We need the right-hand upright of a bench dispensing machine's bridge, 300 a year. Heights are from the bench; y is from the upright's centreline, rearward positive.

- Base: its vertical side face spans heights 15 to 130. M6 slot nuts at y ±33, heights 31 and 114; 6 mm dowels at y 42, height 50 and y −42, height 99.
- Beam: its end butts on the same inner face, heights 544 to 634, with its back at y 0. M5 threads at y −21 and −38, heights 549 and 629; 4 mm dowels at y −4.5, heights 551 and 627.
- Beam cover: seats at y −54; M4 screws 19 mm outboard of the inner face, heights 567.5 and 610.5.
- Pendant ledge outside: M4 at y −5.5 and −26.5, height 567.
- Belt key: 5 mm passage at y −24, height 577.
- A flat cap closes the top.

An overrun pushes the upright with 500 N along the beam. Dowel spacing scatters slightly.

The upright is mostly a long, constant section with holes, so I extrude it in 6063-T6, saw it to 621 mm and anodise it. The section is 27 x 108 mm: the 108 puts the front face at y −54, where the cover seats.

The overrun bends it across the thin way. 500 N × 475 mm, from beam to upper base bolts, over about 7600 mm³ left between the holes gives 31 MPa.

Two cells leave a 3.5 mm inner wall, a 4 mm outer wall and 7 mm end walls. Screw heads bear on the inner wall and go in through 11 and 9 mm holes in the outer one, so the walls aren't squeezed together. The 7 mm front wall gives the cover's M4 screws enough thread.

For each dowel pair I ream one hole and rout a slot 2 mm longer than wide, pointing at it. The slot takes up the scatter. The other holes are drilled in a jig.

The part in CadQuery (millimetres):

```python
"""Right column."""

from math import atan2, degrees, radians, tan
import cadquery as cq

BOTH = (-1, 1)
SLIP = 0.03
DOWEL_RUN = 2  # the second dowel of a pair stands in a slot that is so much longer than wide
EDGE_BREAK, DIE_CORNER = 0.3, 0.4  # the chamfer on cut edges, and the least radius of an extrusion's open edges
BASE_HALF = 330
BASE_Z = 15
OUTER_SLOTS_Z = (31, 114)
COLUMN_THICK, COLUMN_DEPTH, COLUMN_Y, COLUMN_TOP = 27, 108, 634, 636
COLUMN_WALL, COLUMN_OUTER_WALL, COLUMN_END_WALL = 3.5, 4, 7
COLUMN_BOLT, COLUMN_GROOVE, GROOVE_MOUTH = 33, 35, 2
COLUMN_DOWELS, BEAM_DOWEL = [(-42, 99), (42, 50)], (38, 4.5)  # in the inner wall only
BEAM_Z = 589
X_COVER_FIX = 349
HOOK_Y = 618
HOOK_Z = 553
HOOK_FIX_Z = 14
BODY_PORTS = [(s * 40, z) for s in BOTH for z in (21, 38)]
COVER_FIX = 21.5
BELT_X = 12
BELT_Z = 24
COLUMN_CAP_FIX = (15, COLUMN_DEPTH - COLUMN_END_WALL)

height = COLUMN_TOP - BASE_Z
outer = COLUMN_THICK / 2

# The extruded section: two cells, and a groove on each side of each
cell = COLUMN_DEPTH / 2 - COLUMN_END_WALL - COLUMN_WALL / 2
cells = (
    cq.Workplane("XY", origin=((COLUMN_WALL - COLUMN_OUTER_WALL) / 2, 0, BASE_Z))
    .rarray(1, cell + COLUMN_WALL, 1, 2)
    .rect(COLUMN_THICK - COLUMN_WALL - COLUMN_OUTER_WALL, cell)
    .extrude(height)
    .edges("|Z").fillet(1.5)
)
grooves = (
    cq.Workplane("XY", origin=(0, 0, BASE_Z))
    .rarray(COLUMN_THICK, 2 * COLUMN_GROOVE, 2, 2)
    .rect(1.6, GROOVE_MOUTH)
    .extrude(height)
)
post = (
    cq.Workplane("XY", origin=(0, 0, BASE_Z))
    .rect(COLUMN_THICK, COLUMN_DEPTH)
    .extrude(height)
    .edges("|Z").fillet(1.5)
    .cut(cells)
    .cut(grooves)
)
post = (
    post.edges("|Z")
    .filter(lambda e: abs(abs(e.Center().x) - outer) < 0.01
            and abs(abs(e.Center().y) - COLUMN_GROOVE) < GROOVE_MOUTH / 2 + 0.01)
    .fillet(DIE_CORNER)
)

# Screw heads bear on the inner wall, and keys reach them through the outer one
base = [(s * COLUMN_BOLT, z) for s in BOTH for z in OUTER_SLOTS_Z]
beam = [(-z, BEAM_Z + x) for x, z in BODY_PORTS]
hook = [(HOOK_Y - COLUMN_Y + s * 10.5, HOOK_Z + HOOK_FIX_Z) for s in BOTH]
outer_face = cq.Workplane("YZ", origin=(outer, 0, 0))
outer_cut = COLUMN_OUTER_WALL + 1
post = (
    post.copyWorkplane(outer_face)
    .pushPoints(base).cskHole(11, 11 + 2 * EDGE_BREAK, 90, outer_cut)
    .copyWorkplane(outer_face)
    .pushPoints(beam).cskHole(9, 9 + 2 * EDGE_BREAK, 90, outer_cut)
    .copyWorkplane(outer_face)
    .pushPoints(hook).hole(4, outer_cut)
    .copyWorkplane(outer_face)
    .pushPoints([(-BELT_Z, BEAM_Z - BELT_X)]).hole(5)  # for the key that sets the X belt
)

# In the inner wall, for the base and for the beam
dowel_depth = COLUMN_WALL + 0.5  # on through the corner radius of the cell
in_cell = cq.Workplane("YZ", origin=(dowel_depth - outer, 0, 0))
inner_face = cq.Workplane("YZ", origin=(-outer, 0, 0))
inner_cut = dowel_depth + 1
base_slot, base_dowel = COLUMN_DOWELS
beam_dowel, beam_slot = [(-BEAM_DOWEL[1], BEAM_Z + s * BEAM_DOWEL[0]) for s in BOTH]
base_run = degrees(atan2(base_slot[1] - base_dowel[1], base_slot[0] - base_dowel[0]))
post = (
    post.copyWorkplane(in_cell)
    .pushPoints(base).hole(6.6, inner_cut)
    .copyWorkplane(in_cell)
    .pushPoints(beam).hole(5.5, inner_cut)
    .copyWorkplane(in_cell)
    .pushPoints([base_dowel]).hole(6 + SLIP, inner_cut)
    .copyWorkplane(in_cell)
    .pushPoints([beam_dowel]).hole(4 + SLIP, inner_cut)
    .copyWorkplane(inner_face)
    .pushPoints([base_slot]).slot2D(6 + SLIP + DOWEL_RUN, 6 + SLIP, base_run).cutBlind(dowel_depth)
    .copyWorkplane(inner_face)
    .pushPoints([beam_slot]).slot2D(4 + SLIP + DOWEL_RUN, 4 + SLIP, 90).cutBlind(dowel_depth)
)

# M4 threads for the cover
post = (
    post.copyWorkplane(cq.Workplane("XZ", origin=(0, -COLUMN_DEPTH / 2, 0)))
    .pushPoints([(X_COVER_FIX - BASE_HALF - outer, BEAM_Z + s * COVER_FIX) for s in BOTH])
    .hole(4, COLUMN_END_WALL + 1)
)

# M3 threads for the cap, 8 deep, with the drill's point below
cap_hole = (
    cq.Workplane("XZ")
    .polyline([(0, 0), (1.5, 0), (1.5, -8), (1.25, -8), (1.25, -9.5), (0, -9.5 - 1.25 * tan(radians(31)))])
    .close()
    .revolve(360, (0, 0, 0), (0, 1, 0))
    .val()
)
post = (
    post.copyWorkplane(cq.Workplane("XY", origin=(0, 0, COLUMN_TOP)))
    .rarray(*COLUMN_CAP_FIX, 2, 2)
    .cutEach(lambda loc: cap_hole.moved(loc), True)
)

result = post
```
